This wheel turns a toy quadcopter's propeller shaft at 5,800 rpm. It meshes with a nylon pinion of 9 teeth, module 0.3, 20 degree pressure angle, profile shift +0.35 and 3.48 mm tip diameter, on centres 10.97 mm apart; the reduction wanted is 7.11. Taking the wheel's underside as datum, the pinion's full teeth reach from 0 to 1.75 mm, and the motor's can overhangs the wheel's edge at 1.95 mm. The shaft has a knurled seat of 1.6 mm that ends in a shoulder at 3.95 mm. A bronze bush, 4 mm outside and 2 mm bore with 0.1 mm chamfers, begins at 4.05 mm, and the wheel must pass the rotor's lift of 0.37 N up to it. The housing's floor lies 0.55 mm below. Torque is 4.7 mN m, at most 12. Make 400,000 a year, for use in damp air.

A ratio of 7.11 on 9 teeth asks for 64. The wheel takes a profile shift of -0.35 to match the pinion's, which keeps the centres near the standard distance. Acetal slides well on nylon and bronze and takes up little water. Injection moulding gives teeth, web and hub in one shot.

The teeth are 1.5 mm wide, inside the pinion's 1.75 mm and below the motor's can. At 12 mN m they carry 12 / 9.6 = 1.25 N. The web is 0.8 mm thick with six 4.2 mm holes, to save mass.

The hub, 3.5 mm across, rises to 3.95 mm and doubles as the thrust face. At 0.37 N on about 5.8 mm² of bush the pressure is only 0.06 MPa. Its 1.52 mm bore is pressed onto the knurl until the shaft's shoulder meets the hub's top.

The part in FreeCAD (millimetres):

```python
"""Main gear. The origin is on its axis, at its underside; the constants in _Z and GEAR_HUB_TOP count from a level 9.55 above that."""

import math
import FreeCAD as App
import Part
from FreeCAD import Vector

DRAFT = 0.6
MODULE = 0.3
GEAR_TEETH = 64
SHIFT = 0.35
PRESSURE_ANGLE = 20
DEDENDUM = 1.4
MOTOR_SHAFT_OUT = 2.2
MOTOR_Z = -7.6
TOOTH_LEAD = 0.25
PINION_Z = MOTOR_Z - MOTOR_SHAFT_OUT  # the pinion's lower end, flush with the end of the motor's shaft
GEAR_TIP_D, GEAR_THINNING, GEAR_FACE, GEAR_Z = 19.68, 0.04, 1.5, PINION_Z + TOOTH_LEAD
GEAR_RIM_D, GEAR_WEB, GEAR_HUB_D, GEAR_HOLE_D, GEAR_HOLES_R, GEAR_HOLES = 16.6, 0.8, 3.5, 4.2, 5.3, 6
BUSH_Z = (-5.5, 6.5)
END_PLAY = 0.2
KNURL_D = 1.6
KNURL_PRESS = 0.08
GEAR_HUB_TOP = BUSH_Z[0] - END_PLAY / 2


def tan(degrees):
    return math.tan(math.radians(degrees))


def post(d, z0, z1, draft=DRAFT):
    """A round boss, or the pin that cores a hole: d across at its tip z1, and widening toward its root z0."""
    height = abs(z1 - z0)
    return Part.makeCone(d / 2 + height * tan(draft), d / 2, height, Vector(0, 0, z0), Vector(0, 0, z1 - z0))


def lead_in(d, z, way, size=0.3):
    """The chamfer at the mouth z of a bore that runs up (way 1) or down (-1) from it."""
    return Part.makeCone(d / 2 + size, d / 2, size, Vector(0, 0, z), Vector(0, 0, way))


def involute_teeth(teeth, shift, tip_d, thinning):
    """The outline of a spur gear, with a tooth on +x."""
    pitch, angle = MODULE * teeth / 2, math.radians(PRESSURE_ANGLE)
    base, root = pitch * math.cos(angle), pitch - MODULE * (DEDENDUM - shift)
    thickness = MODULE * (math.pi / 2 + 2 * shift * math.tan(angle)) - thinning

    def flank(r, side, k):
        roll = math.acos(min(base / r, 1))
        half = thickness / (2 * pitch) + math.tan(angle) - angle - math.tan(roll) + roll
        a = 2 * math.pi * k / teeth + side * half
        return Vector(r * math.cos(a), r * math.sin(a), 0)

    tip = tip_d / 2
    middle = (root + tip) / 2
    edges = []
    for k in range(teeth):
        edges += [
            Part.Arc(flank(root, -1, k), flank(middle, -1, k), flank(tip, -1, k)).toShape(),
            Part.LineSegment(flank(tip, -1, k), flank(tip, 1, k)).toShape(),
            Part.Arc(flank(tip, 1, k), flank(middle, 1, k), flank(root, 1, k)).toShape(),
            Part.LineSegment(flank(root, 1, k), flank(root, -1, k + 1)).toShape(),
        ]
    return Part.Face(Part.Wire(edges))


outline, hub = involute_teeth(GEAR_TEETH, -SHIFT, GEAR_TIP_D, GEAR_THINNING), GEAR_HUB_TOP - GEAR_Z
part = outline.extrude(Vector(0, 0, GEAR_FACE))
part = part.cut(post(GEAR_RIM_D, GEAR_FACE, GEAR_WEB, draft=5))
part = part.fuse(post(GEAR_HUB_D, GEAR_WEB, hub)).removeSplitter()
part = part.makeFillet(0.3, [e for e in part.Edges
                             if isinstance(e.Curve, Part.Circle) and abs(e.CenterOfMass.z - GEAR_WEB) < 0.01])

holes = []
for i in range(GEAR_HOLES):
    a = 2 * math.pi * i / GEAR_HOLES
    at = Vector(GEAR_HOLES_R * math.cos(a), GEAR_HOLES_R * math.sin(a), -1)
    holes.append(Part.makeCylinder(GEAR_HOLE_D / 2, hub + 2, at))
holes.append(Part.makeCylinder((KNURL_D - KNURL_PRESS) / 2, hub + 2, Vector(0, 0, -1)))
part = part.cut(holes)
part = part.cut(lead_in(KNURL_D - KNURL_PRESS, hub, -1, size=0.1))

result = part
Part.show(result)
```
